- This gear takes a servo motor's torque into a robot's main reducer.
- Datum: the motor's flange face.
- Motor shaft: 24 mm across, ending at 50 mm, with an 8 mm key and an M6 thread in its end.
- Mates: three 51-tooth spur wheels, module 1.25, 20°, spaced evenly at 43.125 mm from the axis. They lie between 107 and 120 mm.
- Way in: from 20 mm onwards it passes through the reducer's 40 mm centre hole.
- Torque: 11.5 N m rated, 23 N m peak, reversing; up to 4,500 rpm.
- It runs in grease, and must come off with the motor.
- 600 a year.

The centre distance and the 51-tooth wheels leave 18 teeth, just enough to avoid undercut. At peak each of the three meshes carries 23 / 3 N m at a radius of 11.25 mm, about 680 N, reversing. I therefore use 16MnCr5, hobbed and case-hardened at the teeth.

The hub is 36 mm across, which leaves 2 mm all round in the reducer's hole and 2.2 mm of steel at the keyway's corners. Ahead of the shaft the gear narrows to a 19 mm neck. That is below the tooth roots, so the hob runs out freely. With its 6.6 mm screw hole the neck sees about 17 MPa in torsion at peak.

The teeth run from 106 to 122 mm and overlap the wheels at both ends. A long M6 screw through the middle draws the gear home on the shaft, and the bore is ground after hardening. With a keyway that stopped blind at 46 mm and a bore that ended in a sharp corner at 50 mm, neither the slotting tool nor the grinding wheel could run out. The bore therefore has a relief groove 32 mm across from 46 to 50 mm, which clears the keyway's corners and leaves 2 mm of wall. At peak this wall sees about 7 MPa in torsion, less than the neck.

CAD program (FreeCAD, mm):

```python
"""Main input gear."""

import math
import FreeCAD as App
import Part
from FreeCAD import Vector

Z = Vector(0, 0, 1)


def polar(radius, angle):
    return Vector(radius * math.cos(math.radians(angle)), radius * math.sin(math.radians(angle)), 0)


module = 1.25
SUN_TEETH = 18
shaft = (24, 50)                        # the motor's shaft, across and long
key = 8
screw = 6.6                             # clearance hole for M6
MAIN_GEAR = dict(hub=36, start=16, shoulder=60, teeth=106, end=122)  # from the motor's flange
RELIEF = (32, 4)                        # groove at the bore's end, across and long, where slotting tool and grinding wheel run out


def turned(*profile):
    """Revolves a profile of (radius, height) about z."""
    points = [Vector(r, 0, z) for r, z in profile]
    return Part.Face(Part.makePolygon(points + points[:1])).revolve(Vector(0, 0, 0), Z, 360)


def stepped(*steps, lead=0.4, bore=False):
    """Revolves steps of (diameter, from, to) about z: a shaft or a bore, with a lead-in at both ends."""
    points = [(d / 2, z) for d, start, end in steps for z in (start, end)]
    (r0, z0), (r1, z1), flare = points[0], points[-1], lead if bore else -lead
    points = [(r0 + flare, z0), (r0, z0 + lead), *points[1:-1], (r1, z1 - lead), (r1 + flare, z1)]
    return turned((0, z0), *points, (0, z1))


def keyway(start, end):
    """The keyway for a motor's DIN 6885 key."""
    return Part.makeBox(keyway_top(), key, end - start, Vector(0, -key / 2, start))


def keyway_top():
    return shaft[0] / 2 + 3.3


def tooth_gap(module, teeth, addendum, dedendum, backlash):
    """The gap between two involute teeth of 20 degrees, on the x axis."""
    pitch = module * teeth / 2
    base, root, tip = pitch * math.cos(math.radians(20)), pitch - dedendum * module, pitch + (addendum + 0.1) * module

    def flank(radius, side):
        involute = [math.tan(a) - a for a in (math.acos(min(base / radius, 1)), math.radians(20))]
        return polar(radius, side * math.degrees((math.pi * module / 2 + backlash) / (2 * pitch) + involute[0] - involute[1]))

    def involute_arc(side):
        return Part.Arc(flank(low, side), flank((low + tip) / 2, side), flank(tip, side)).toShape()

    low = max(root, base)
    bottom = [flank(root, -1), flank(root, 1)]
    if root < base:
        bottom = [flank(base, -1), *bottom, flank(base, 1)]
    top = [flank(tip, 1), Vector(tip + module / 2, 0, 0), flank(tip, -1)]
    edges = [*Part.makePolygon(bottom).Edges, involute_arc(1), *Part.makePolygon(top).Edges, involute_arc(-1)]
    return Part.Face(Part.Wire(edges))


def spur_teeth(blank, module, teeth, start, end):
    """Cuts the teeth into a blank; a tooth stands on the x axis."""
    gap = tooth_gap(module, teeth, 1, 1.25, 0.06 * module).extrude(Vector(0, 0, end - start))
    gap.translate(Vector(0, 0, start))
    return blank.cut([gap.rotated(Vector(0, 0, 0), Z, (i + 0.5) * 360 / teeth) for i in range(teeth)])


sizes = MAIN_GEAR

part = stepped((sizes["hub"], sizes["start"], sizes["shoulder"]),
               (math.floor(module * (SUN_TEETH - 2.5)), sizes["shoulder"], sizes["teeth"]),
               (module * (SUN_TEETH + 2), sizes["teeth"], sizes["end"]))
part.rotate(Vector(0, 0, 0), Z, 180 / SUN_TEETH)                # puts the seam into a tooth gap
part = part.cut(stepped((shaft[0], sizes["start"], shaft[1] - RELIEF[1]),
                        (RELIEF[0], shaft[1] - RELIEF[1], shaft[1]),
                        (screw, shaft[1], sizes["end"] + 1), bore=True))
part = part.cut(keyway(sizes["start"], shaft[1] - RELIEF[1] / 2))       # ends within the relief
part = spur_teeth(part, module, SUN_TEETH, sizes["teeth"], sizes["end"])

result = part
Part.show(result)
```
